This part forms the well walls and outer body of a single-use 96-well fluorescence plate. Heights are from the bench, plan positions from the foot's centre.

- Well floors: one clear polystyrene film, 109 × 73.4 × 0.19 mm, centred, top face at 3.65 mm. Seal every well to it without glue.
- Wells: 12 × 8 at 9 mm pitch, centred, 300 µL each, no light between them.
- Foot 127.76 × 85.48 mm; top at 14.35 mm.
- Ledge at 6.1 mm, at least 1.27 mm wide; body above it 122.5–124.5 × 80.5–82.3 mm.
- A 111 × 75 mm block rises inside to the film.
- Loads: 20 N squeeze on the long sides below the ledge, through 30 mm pads; 15 N on the well mouths from sealing foil; 13 N from stacked plates, which must not touch films.
- Column 1 end recognisable.
- Under 43 g; −20 to 50 °C.
- 1,000,000 a year.

Sealing 96 wells without glue settles the process: black medical polystyrene, injection moulded onto the film, fuses to it round every bore.

Bores taper from 6.7 to 6.1 mm over 10.7 mm and hold 344 µL. Each well is its own tube, 0.55 mm thick at the mouth, so no wall is shared above the floor that joins them. A solid block would add about 31 g and break the mass limit; webs 0.5 mm thick at the top tie the tubes together instead. Rims stand 0.3 mm above the deck for the foil.

Outer walls are 1.2 mm thick. Fourteen ribs brace them against the well block, spaced 27 mm so that a 30 mm gripper pad always covers one. They end 1.8 mm above the foot and stand on the next plate's deck, which keeps its rims 1.36 mm from the film. Between them 112.5 × 76.5 mm stays free for the block.

Draft is 1° outside and 0.5° on ribs, webs and tubes. Two 8 mm cut corners mark column 1.

The part in build123d (millimetres):

```python
"""Frame. Black moulding: flange, skirt, deck and 96 webbed tubes, open at both ends."""

from math import radians, tan
from build123d import *

FOOT_L, FOOT_W, FOOT_R = 127.76, 85.48, 2
HEIGHT = 14.35
FLANGE_H, FLANGE_EDGE_R = 6.1, 0.9
BODY_L, BODY_W, BODY_R = 123.8, 82, 2.2
KEY_CHAMFER = 8  # marks the corners at A1 and H1
DECK_EDGE_R = 0.9
RIM_H = 0.3  # the rims stand proud, so that a foil seals on them
DECK_Z = HEIGHT - RIM_H
WALL = 1.2  # flange, skirt, deck and pocket floor
DRAFT, RIB_DRAFT = 1, 0.5  # flange and skirt; inner wall, tubes, webs and ribs
COLUMNS, ROWS, PITCH = 12, 8, 9
MOUTH_D, WINDOW_D, WELL_DEPTH = 6.7, 6.1, 10.7  # 344 µL to the rim, so that the smallest well still takes 330
RIM_D = 7.8
WEB_T = 0.5
FIELD_L, FIELD_W, FIELD_R = 109, 73.4, 1.5
WINDOW_Z = HEIGHT - WELL_DEPTH
POCKET_Z = WINDOW_Z + WALL  # a floor joins the lower ends of the tubes
LABEL_L, LABEL_W, LABEL_X, LABEL_DEPTH = 51, 4, 57.5, 0.3
MARK_D, MARK_DEPTH = 2.4, 0.1  # left by ejectors and by the nozzles of the valve gates
MARK_X, MARK_Y = 56.8, 38.1
GATES = [(x, y) for x in (-18, 18) for y in (-MARK_Y, MARK_Y)]  # over the inner wall, one for each 24 wells
EJECTORS = (
    [(-MARK_X, y) for y in (-27, 0, 27)]
    + [(MARK_X, y) for y in (-28.5, 28.5)]
    + [(x, MARK_Y) for x in (-45, 45)]
    + [(x, -MARK_Y) for x in (-36, 0, 36)]
)
INNER_WALL = 1  # round the wells
BOTTOM_L, BOTTOM_W = FIELD_L, FIELD_W  # the film is fused over 1.95 or more round each bore
SEAT_H, SEAT_LEAD = 0.3, 20  # low step under the wells, left by the film's nest in the mould and its lead-in
BLOCK_Z = WINDOW_Z + SEAT_H
CEILING_Z = DECK_Z - WALL
RIB_T, RIB_PITCH, SIDE_RIBS, END_RIBS = 0.6, 27, 4, 3  # brace skirt and flange from the inner wall
CLEAR_L, CLEAR_W = 112.5, 76.5  # between the ribs, up to the film: room for an SBS pedestal of 111 x 75
STACK_Z = 1.8  # in a stack the ribs stand on the deck below
STACK_PLAY, STACK_LEAD = 0.4, 5  # and their toes centre the plate on it, with a lead-in in degrees
INSIDE_R = 0.3  # corners of deck, skirt and flange
STANDING = (Align.CENTER, Align.CENTER, Align.MIN)


def side_faces(part):
    return part.faces().filter_by(Plane.XY, reverse=True)


def body_outline(inset=0):
    """Plan of the upper body, with its two cut corners."""
    with BuildSketch() as plan:
        Rectangle(BODY_L, BODY_W)
        chamfer(plan.vertices().group_by(Axis.X)[0], KEY_CHAMFER)
        fillet(plan.vertices(), BODY_R)
        if inset:
            offset(amount=-inset)
    return plan.sketch


def lattice(tip_z, root_z, thickness, pitch, columns, rows, length, width):
    """Thin crossing walls that thicken from tip to root."""
    tip = Plane.XY.offset(tip_z)
    with BuildPart() as walls:
        with BuildSketch(tip):
            with GridLocations(pitch, 0, columns, 1):
                Rectangle(thickness, width)
            with GridLocations(0, pitch, 1, rows):
                Rectangle(length, thickness)
        extrude(amount=root_z - tip_z)
        draft(side_faces(walls), tip, RIB_DRAFT if tip_z > root_z else -RIB_DRAFT)
    return walls.part


def underside():
    """The hollow under the plate: inside the flange, and the ribbed channel round the well block."""
    ceiling = Plane.XY.offset(CEILING_Z)
    with BuildPart() as block:
        with BuildSketch(ceiling):
            RectangleRounded(FIELD_L + 2 * INNER_WALL, FIELD_W + 2 * INNER_WALL, FIELD_R + INNER_WALL)
        extrude(amount=BLOCK_Z - CEILING_Z)
        draft(side_faces(block), ceiling, -RIB_DRAFT)
        with BuildSketch(Plane.XY.offset(WINDOW_Z)):
            Rectangle(BOTTOM_L, BOTTOM_W)
        extrude(amount=SEAT_H, taper=-SEAT_LEAD)

    with BuildPart() as ribs:
        add(lattice(0, CEILING_Z, RIB_T, RIB_PITCH, SIDE_RIBS, END_RIBS, FOOT_L, FOOT_W))
        with BuildSketch(Plane.XY.offset(BLOCK_Z)):
            Rectangle(CLEAR_L, CLEAR_W)
        extrude(amount=-BLOCK_Z, taper=-DRAFT, mode=Mode.SUBTRACT)
        with BuildSketch(Plane.XY.offset(STACK_Z)):
            Rectangle(BODY_L + STACK_PLAY, BODY_W + STACK_PLAY)
        extrude(amount=-STACK_Z, taper=-STACK_LEAD, mode=Mode.SUBTRACT)

    with BuildPart() as hollow:
        with BuildSketch():
            RectangleRounded(FOOT_L - 2 * WALL, FOOT_W - 2 * WALL, FOOT_R - WALL)
        extrude(amount=FLANGE_H - WALL, taper=DRAFT)
        fillet(hollow.edges().group_by(Axis.Z)[-1], INSIDE_R)
        with BuildSketch(Plane.XY.offset(FLANGE_H - WALL)):
            add(body_outline(WALL))
        extrude(amount=DECK_Z - FLANGE_H, taper=DRAFT)
        add(block.part, mode=Mode.SUBTRACT)
        fillet(hollow.edges().group_by(Axis.Z)[-1], INSIDE_R)
        add(ribs.part, mode=Mode.SUBTRACT)
    return hollow.part


deck = Plane.XY.offset(DECK_Z)
with BuildPart() as field:
    with BuildSketch(deck):
        RectangleRounded(FIELD_L, FIELD_W, FIELD_R)
    extrude(amount=POCKET_Z - DECK_Z)
    draft(side_faces(field), deck, -RIB_DRAFT)

with BuildPart() as frame:
    # flange and upper body
    with BuildSketch():
        RectangleRounded(FOOT_L, FOOT_W, FOOT_R)
    extrude(amount=FLANGE_H, taper=DRAFT)
    fillet(frame.edges().group_by(Axis.Z)[-1], FLANGE_EDGE_R)
    with BuildSketch(Plane.XY.offset(FLANGE_H)):
        add(body_outline())
    extrude(amount=DECK_Z - FLANGE_H, taper=DRAFT)
    fillet(frame.edges().group_by(Axis.Z)[-1], DECK_EDGE_R)
    ledge = frame.faces().filter_by(Plane.XY).sort_by(Axis.Z)[1]
    fillet(ledge.inner_wires()[0].edges(), INSIDE_R)
    add(underside(), mode=Mode.SUBTRACT)
    add(field.part, mode=Mode.SUBTRACT)

    # label field and round marks
    with BuildSketch(deck), Locations((LABEL_X, 0)):
        Rectangle(LABEL_W, LABEL_L)
    extrude(amount=-LABEL_DEPTH, mode=Mode.SUBTRACT)
    with Locations(deck), Locations(*EJECTORS, *GATES):
        Hole(MARK_D / 2, MARK_DEPTH)

    # webs along rows and columns
    add(lattice(DECK_Z, POCKET_Z, WEB_T, PITCH, COLUMNS, ROWS, FIELD_L, FIELD_W))

    # tubes and their bores
    tube_h = HEIGHT - POCKET_Z
    with Locations((0, 0, POCKET_Z)), GridLocations(PITCH, PITCH, COLUMNS, ROWS):
        Cone(RIM_D / 2 + tube_h * tan(radians(RIB_DRAFT)), RIM_D / 2, tube_h, align=STANDING)
    with Locations((0, 0, WINDOW_Z)), GridLocations(PITCH, PITCH, COLUMNS, ROWS):
        Cone(WINDOW_D / 2, MOUTH_D / 2, WELL_DEPTH, align=STANDING, mode=Mode.SUBTRACT)

result = frame.part
```
